- Seals a steel connector plate on the sloping face of a cast box full of electrics, to IP54.
- Datum: the middle of the plate.
- Plate: 408 x 160, corners of radius 8, 4 thick.
- Opening in the box: 372 x 124, corners of radius 12. Sockets and boards on the plate's back pass through it.
- Eight M5 screws: at x = ±65 and ±195, y = ±71. Their threads run right through the wall into the box; thread locker seals them.
- The plate comes off for service and goes back on the same seal.
- Oil mist and coolant outside, 5 to 45 °C.
- One a robot, 1,000 a year.

Plate and opening leave a flat rim 18 wide, so a flat gasket fits without a groove in the casting. A moulded cord would need that groove milled round more than a metre of edge.

NBR stands the oil and coolant. Sheet of 1 mm is cut on a steel-rule die, with outline, window and holes in one stroke. The screws draw it down to 0.8, a squeeze of 20%, which takes up small unevenness in paint and casting.

The eight holes are 5.5 and lie on the rim's middle line. That leaves 6.25 of rubber on both sides of each hole, so there is a sealing band inside the screws as well as outside. Neither band stops water that creeps under a screw's head and down its thread into the box. The thread locker does, so it is renewed each time the plate comes off.

The longest stretch without a screw is 142, at the two short ends. The spray test should look there first.

The part in CadQuery (millimetres):

```python
"""Panel gasket."""

import cadquery as cq

CLEAR = {3: 3.4, 4: 4.5, 5: 5.5, 6: 6.6, 8: 9, 10: 11, 12: 13, 16: 18.5}
GASKET = 1
PANEL = (408, 160)
PANEL_RIM = 18
PANEL_BOLTS = [(x, y) for x in (-195, -65, 65, 195) for y in (-71, 71)]


def oblong(size, r, thick):
    return cq.Workplane("XY").rect(*size).extrude(thick).edges("|Z").fillet(r)


PANEL_WINDOW = (PANEL[0] - 2 * PANEL_RIM, PANEL[1] - 2 * PANEL_RIM)
thick = GASKET

outline = oblong(PANEL, 8, thick)
window = oblong(PANEL_WINDOW, 12, thick)
bolts = cq.Workplane("XY").pushPoints(PANEL_BOLTS).circle(CLEAR[5] / 2).extrude(thick)

result = outline.cut(window).cut(bolts)
```
